- Bearing block at one end of a rocking shaft that clamps pallets on a conveyor. Two hold each shaft.
- Datum: the shaft's axis is z, with z = 0 at the bearing's inner face; +x points to the frame.
- Bearing: 6002 (15 x 32 x 9), from z = 0 to 9. The shaft's shoulder holds it from the inner side, and the 15 mm shaft goes on outward.
- Frame: a flat aluminium face at x = 35, 80 high (y = ±40), with slots for M6 nuts along z at y = ±20. At one block in four a corner plate, flush with that face, takes the place of the slot at y = 20; it has a tapped M6 hole there, 15 deep, at z = 26.
- A lever swings on the shaft from z = 44 outward. Toward the shaft's middle, keep clear of z below 0.
- Load: 367 N away from the frame at each closing, every few seconds.
- Dry hall; 80 a year.

The bearing must stand 35 mm off the frame with the screws beside it, so the block is an L: a 15 mm web round the bearing and a foot, 10 thick, along the frame. I mill it from 6061.

The bearing is pressed in from the inner side against a 6 mm lip with a 27 mm hole for the shaft. So the outer ring is stopped by the lip and the inner ring by the shaft's shoulder, and a pair of blocks holds the shaft endwise without clips.

The foot runs out to z = 35, 9 mm short of the lever. Two 6.6 mm holes at z = 26 meet the slots, and the corner plate's tapped hole. The load acts at z = 4.5 and pries about the foot's far edge: 367 x 30.5/9 = 1.24 kN, or 620 N a screw, which an M6 holds easily. The height of 66 stays within the frame's 80.

The model, in build123d:

```python
"""Lock block. The shaft runs along z, and +x faces the beam."""

from build123d import *

BEAM_W = 40
FACE = BEAM_W / 2
UPPER_SLOT = -20
LOWER_SLOT = -60
LOCK_Y = -55
LOCK_BEARING = 32
LOCK_BEARING_W = 9
BLOCK_T, BLOCK_H, BLOCK_OUT, BLOCK_L, BLOCK_FOOT, BLOCK_SCREW, BLOCK_LIP, BLOCK_CORNER = 15, 66, 29, 35, 10, 26, 27, 4
BLOCK_IN = -FACE - LOCK_Y
SCREW_HOLES = {4: (4.5, 8, 4.5), 5: (5.5, 10, 5.5), 6: (6.6, 11, 6.5), 8: (9, 15, 8.5), 10: (11, 18, 10.5)}
LEAD_IN = 0.5
EDGE_BREAK = 0.3
BORE_PRESS = 0.02
UP = Vector(0, 0, 1)
DOWN = Vector(0, 0, -1)
X = Vector(1, 0, 0)
UNDER = (Align.CENTER, Align.CENTER, Align.MAX)


def pair(span):
    return (-span / 2, span / 2)


def facing(at, z_dir, x_dir=None):
    return Plane(origin=at, x_dir=x_dir, z_dir=z_dir).location


def block(xs, ys, zs, mode=Mode.ADD):
    with Locations((sum(xs) / 2, sum(ys) / 2, sum(zs) / 2)):
        Box(xs[1] - xs[0], ys[1] - ys[0], zs[1] - zs[0], mode=mode)


def drilled(mouths, diameter, depth):
    with Locations(*mouths):
        Cylinder(diameter / 2, depth, align=UNDER, mode=Mode.SUBTRACT)


def countersunk(mouths, diameter, edge=EDGE_BREAK):
    with Locations(*mouths):
        Cone(diameter / 2, diameter / 2 + edge, edge, align=UNDER, mode=Mode.SUBTRACT)


def seat(mouths, diameter, depth):
    """A fitting bore with its lead-in."""
    drilled(mouths, diameter, depth)
    countersunk(mouths, diameter, LEAD_IN)


BLOCK_SCREWS = [facing((BLOCK_IN - BLOCK_FOOT, y, BLOCK_SCREW), -X, UP) for y in pair(UPPER_SLOT - LOWER_SLOT)]

with BuildPart() as part:
    block((-BLOCK_OUT, BLOCK_IN), pair(BLOCK_H), (0, BLOCK_T))
    chamfer(part.edges().filter_by(Axis.Z).group_by(Axis.X)[0], BLOCK_CORNER)
    block((BLOCK_IN - BLOCK_FOOT, BLOCK_IN), pair(BLOCK_H), (0, BLOCK_L))
    seat([facing((0, 0, 0), DOWN)], LOCK_BEARING - BORE_PRESS, LOCK_BEARING_W)
    Hole(BLOCK_LIP / 2)
    drilled(BLOCK_SCREWS, SCREW_HOLES[6][0], BLOCK_FOOT)

result = part.part
```
